This plate hangs a steered drive unit under a welded shelf. Datum: steering axis; x across, y rearward.

- Shelf above: six 11 mm holes at x = 180 and -210, y = 110, 68 and -68; M10 screws from above. It is open from x = -185 to 150 ahead of y = 150, and 90 mm square round the gearhead and the encoder, which stand on the plate.
- Slewing bearing below: outer ring 295 mm, twelve M10 on a 270 mm circle.
- Its ring gear has 120 teeth, module 2.5. A gearhead with a 24-tooth pinion stands at -x: 60 mm nose, M6 on a 60 mm square. An encoder with an equal pinion stands at +x: 36 mm nose, M5 on a 46 mm square.
- The motor's 152 mm flange passes through from above.
- An upright 17 mm post on the turning ring, 92 mm from the axis and straight ahead of it at rest, must be stopped between 90° and 95° either way; steering peaks at 300 N m.
- Stay between brackets 480 mm apart and ahead of y = 160.
- 200 a year.

Gears need true centres, and a welded shelf can't promise them. So bearing, gearhead and encoder share one separate plate. It is plasma-cut from 20 mm S235. The bearing's seat and both bores are then milled in one set-up, which fixes the centres at (120 + 24) × 2.5 / 2 = 180 mm. The 26 screw holes are drilled, as they are too small for plasma in 20 mm plate.

The seat is 295.05 mm across and 4 mm deep; the bores are 60.02 and 36.02 mm. The plate is thick enough to take the shelf's M10 threads directly, and the M6 and M5 too.

The opening also ends the steering. In front its radius is 121 mm, so the post swings freely. Behind, it narrows to 84 mm, still wide enough for the motor's flange. The two straight edges between lie at y = 13 and meet the post at about 93° either way. At 300 N m the post presses on them with 300 / 0.092 = 3,260 N.

The outline ends at y = 157, and at x = 215 and -232.

The model, in CadQuery:

```python
"""Drive plate."""

import math
import cadquery as cq

SIDES = (1, -1)


def ring_of(radius, angles, x=0, y=0):
    return [(x + radius * math.cos(math.radians(a)), y + radius * math.sin(math.radians(a))) for a in angles]


def grid_of(across, along, x=0, y=0):
    return [(x + i * across / 2, y + j * along / 2) for i in SIDES for j in SIDES]


CLEAR = {3: 3.4, 4: 4.5, 5: 5.5, 6: 6.6, 8: 9, 10: 11}
SLIP = 0.02
BULKHEAD_T = 20
STEER_Y = -190
RING_M = 2.5
RING_TEETH = 120
PINION_TEETH = 24
STEERER_X = -RING_M * (RING_TEETH + PINION_TEETH) / 2
SLEW_D = 295
SLEW_OUTER_HOLES = ring_of(135, range(15, 360, 30))
DRIVE_PLATE_T, SLEW_RECESS, SLEW_PLAY = 20, 4, 0.05  # a machined plate locates slewing bearing and gearhead, and is bolted under the welded shelf
SHELF_WELD_ROOM = 13  # behind the plate, for the fillet under the shelf
DRIVE_PLATE_BACK = -STEER_Y - BULKHEAD_T - SHELF_WELD_ROOM
DRIVE_PLATE_EDGE = [(215, DRIVE_PLATE_BACK), (215, -115), (130, -155), (-130, -155), (-232, -110), (-232, DRIVE_PLATE_BACK)]  # it passes between the castor brackets
STOP_BORE, STOP_THROAT, STOP_EDGE = 121, 84, 13
SHELF_HOLES = [(x, y) for x in (180, -210) for y in (110, 68, -68)]
GEARHEAD_NOSE = 60
GEARHEAD_HOLES = grid_of(60, 60, STEERER_X)
RING_ENCODER_X = -STEERER_X
RING_ENCODER_NOSE = 36
RING_ENCODER_HOLES = grid_of(46, 46, RING_ENCODER_X)


def holes(plate, d, points):
    """Round holes through the plate."""
    return plate.pushPoints(points).circle(d / 2).extrude(DRIVE_PLATE_T, combine="cut")


def drive_plate_blank():
    """The plate without the bearing's seat."""
    stop_x = math.sqrt(STOP_BORE**2 - STOP_EDGE**2)
    plate = (
        cq.Workplane("XY")
        .polyline(DRIVE_PLATE_EDGE)
        .close()
        .extrude(DRIVE_PLATE_T)
        # its two straight edges stop the steering
        .moveTo(-stop_x, STOP_EDGE)
        .threePointArc((0, -STOP_BORE), (stop_x, STOP_EDGE))
        .close()
        .extrude(DRIVE_PLATE_T, combine="cut")
    )
    plate = holes(plate, 2 * STOP_THROAT, [(0, 0)])
    plate = holes(plate, CLEAR[10], SLEW_OUTER_HOLES)
    plate = holes(plate, 10, SHELF_HOLES)
    plate = holes(plate, GEARHEAD_NOSE + SLIP, [(STEERER_X, 0)])
    plate = holes(plate, 6, GEARHEAD_HOLES)
    plate = holes(plate, RING_ENCODER_NOSE + SLIP, [(RING_ENCODER_X, 0)])
    return holes(plate, 5, RING_ENCODER_HOLES)


slew_seat = cq.Workplane("XY").circle((SLEW_D + SLEW_PLAY) / 2).extrude(SLEW_RECESS)

result = drive_plate_blank().cut(slew_seat)
```
